The insulating front cover of an electrical switch has two round blind holes that must be closed, and this part closes one of them. The hole is 10 mm across and 4.5 mm deep, below a counterbore 15.4 mm across and 1.5 mm deep; nothing may stand above the counterbore's rim. It is pushed in by thumb before the cover is fitted and has to stay there for the life of the switch, indoors, on a cover that runs warm. The shop needs 40,000 a year.

The part must hold itself in a smooth hole, so I mould it in EPDM rubber and let its own squeeze do the holding.

- **Stem:** 10.5 mm across under the head, which is 0.5 mm more than the hole. It tapers by 3° a side to 10.1 mm at the tip, so it starts easily and grips harder as it goes in. At 4 mm long it stops 0.5 mm short of the hole's floor, and the head can seat.
- **Head:** 15 mm across and 1.5 mm thick. It fills the counterbore flush, with 0.2 mm free all round.
- **Mould:** the stem narrows away from the head, so the tool parts at the head's underside and needs no slide.

The top face carries a ring groove and a short slot, both 0.5 mm deep, which leaves at least 1 mm of rubber under them.

A vent groove 1 mm wide runs along the whole stem, with its floor 1 mm inside the hole's wall, and lets the air out until the head seats. Without it, that air can push the plug back out. Even the stem's tip is wider than the hole, so a plain stem shuts the air in from the start and squeezes a depth of 4.5 mm into 0.5 mm: nine times the pressure, or some 60 N outward if none leaks past. The groove runs the way the tool opens, so it needs no slide either.

The model, in build123d:

```python
"""Plug."""

from math import radians, tan
from build123d import *

DRAFT = 1
PLUG_D = 15
PLUG_HEAD = 1.5
PLUG_STEM, PLUG_L = 10, 4
PLUG_VENT = 1  # width, and depth from the hole's wall
CUT = Mode.SUBTRACT


def post(d, start, end, mode=Mode.ADD, draft=DRAFT):
    """A round boss or hole, d across at height start."""
    plane, high = Plane((0, 0, start), z_dir=(0, 0, end - start)), abs(end - start)
    solid = Solid.make_cone(d / 2, d / 2 - high * tan(radians(draft)), high, plane) if draft else Solid.make_cylinder(d / 2, high, plane)
    return BasePartObject(solid, mode=mode)


with BuildPart() as plug:
    post(PLUG_D, 0, PLUG_HEAD, draft=0)
    post(PLUG_STEM + 0.5, 0, -PLUG_L, draft=3)
    with Locations((0, PLUG_STEM / 2, -PLUG_L / 2)):  # lets the air out of the blind hole
        Box(PLUG_VENT, 2 * PLUG_VENT, PLUG_L, mode=CUT)
    with BuildSketch(Plane.XY.offset(PLUG_HEAD)):
        Circle(PLUG_STEM / 2 + 0.7)
        Circle(PLUG_STEM / 2 - 0.5, mode=CUT)
        Rectangle(1.2, 6)
    extrude(amount=-0.5, mode=CUT)

result = plug.part
```
